Keeps the lid of a drone's granule hopper shut in flight; opened with a gloved thumb at every refill.

- Datum: midway between two M4 screws, on the flat pad of the hopper's rim. The screws are 68 mm apart, and the pad is 96 mm wide.
- The lid's flange is 2.5 mm thick. Its top lies 24 mm above the datum, and its edge 0.6 mm behind the pad's plane.
- The lid swings down from its far side and should snap shut by itself.
- Dust, fertiliser, sun and rain, 0 to 40 °C.
- One per aircraft, so 20,000 a year.

A single springy piece does the work of hook, spring and handle. It is moulded flat in unfilled PA6, which bends further than a glass-filled grade.

The foot is 92 mm wide and takes both screws. From it a tongue rises, 36 mm wide and 2 mm thick. Its barb sits 24.3 mm above the screws, so the lid's flange fits under it with 0.3 mm of play. The barb stands 2 mm inward and overlaps the flange by 1.4 mm. Its underside is nearly square to hold, and its top slopes so that the closing lid pushes it aside.

To let the lid go, the tongue bends 1.4 mm over 17.3 mm. The strain is 3 x 2 x 1.4 / (2 x 17.3²) = 1.4 %, which PA6 bears at every refill. The tongue runs on 8 mm past the barb as a grip for the thumb. The gate is at the foot, away from the bend.

The model, in build123d:

```python
"""Lid catch. Lies flat as moulded: y runs up the rim, z outward."""

import math
from build123d import *

RIM_T = 2.5
RIM_SCREW_Z = -19
CATCH_W, CATCH_SCREW_X, CATCH_T = 92, 34, 2
CLEAR = {3: 3.4, 4: 4.5, 5: 5.5, 6: 6.6}
UP, DOWN = (0, 0, 1), (0, 0, -1)
SIDES = (1, -1)


def tan(degrees):
    return math.tan(math.radians(degrees))


def both_sides(spots):
    return [(s * x, *rest) for x, *rest in spots for s in SIDES]


def rounded(corners, plane=Plane.XY):
    """A face through corners (u, v), or (u, v, radius) where they are rounded."""
    with BuildSketch(plane) as sketch:
        Polygon(*[c[:2] for c in corners], align=None)
        for u, v, r in (c for c in corners if len(c) > 2):
            fillet(sketch.vertices().sort_by_distance((u, v, 0))[0], r)
    return sketch.sketch


def oblong(x0, x1, y0, y1, *radius):
    return [(x0, y0, *radius), (x1, y0, *radius), (x1, y1, *radius), (x0, y1, *radius)]


def level(z):
    return Plane.XY.offset(z)


def slab(corners, z0, z1, draft=0.0, mode=Mode.ADD):
    """Extrudes an outline from z0 to z1, narrowing by the draft."""
    extrude(rounded(corners, level(z0)), abs(z1 - z0), dir=UP if z1 > z0 else DOWN, taper=draft, mode=mode)


def posts(spots, d, z0, z1, draft=0.0, mode=Mode.ADD):
    """Round bosses or holes, d across at z0 and narrowing toward z1 by the draft."""
    h, planes = abs(z1 - z0), [Plane((x, y, z0), z_dir=(0, 0, z1 - z0)) for x, y in spots]
    add([Solid.make_cone(d / 2, d / 2 - h * tan(draft), h, p) if draft else Solid.make_cylinder(d / 2, h, p) for p in planes], mode=mode)


def holes(spots, d, z0, z1, draft=0.0):
    posts(spots, d, z0, z1, draft, Mode.SUBTRACT)


CATCH_BARB = 2 * RIM_T - RIM_SCREW_Z + 0.3  # above the screws

t, y = CATCH_T, CATCH_BARB
with BuildPart() as catch:
    slab([(-CATCH_W / 2, -9, 4), (CATCH_W / 2, -9, 4), (CATCH_W / 2, 7, 4), (18, 7, 3), (18, y + 13, 5), (-18, y + 13, 5), (-18, 7, 3), (-CATCH_W / 2, 7, 4)], 0, t, 2)
    loft([rounded(oblong(-14, 14, y, y + 5)), rounded(oblong(-13.8, 13.8, y + 0.05, y + 1), level(-2))])
    holes(both_sides([(CATCH_SCREW_X, 0)]), CLEAR[4], 0, t)

result = catch.part
```
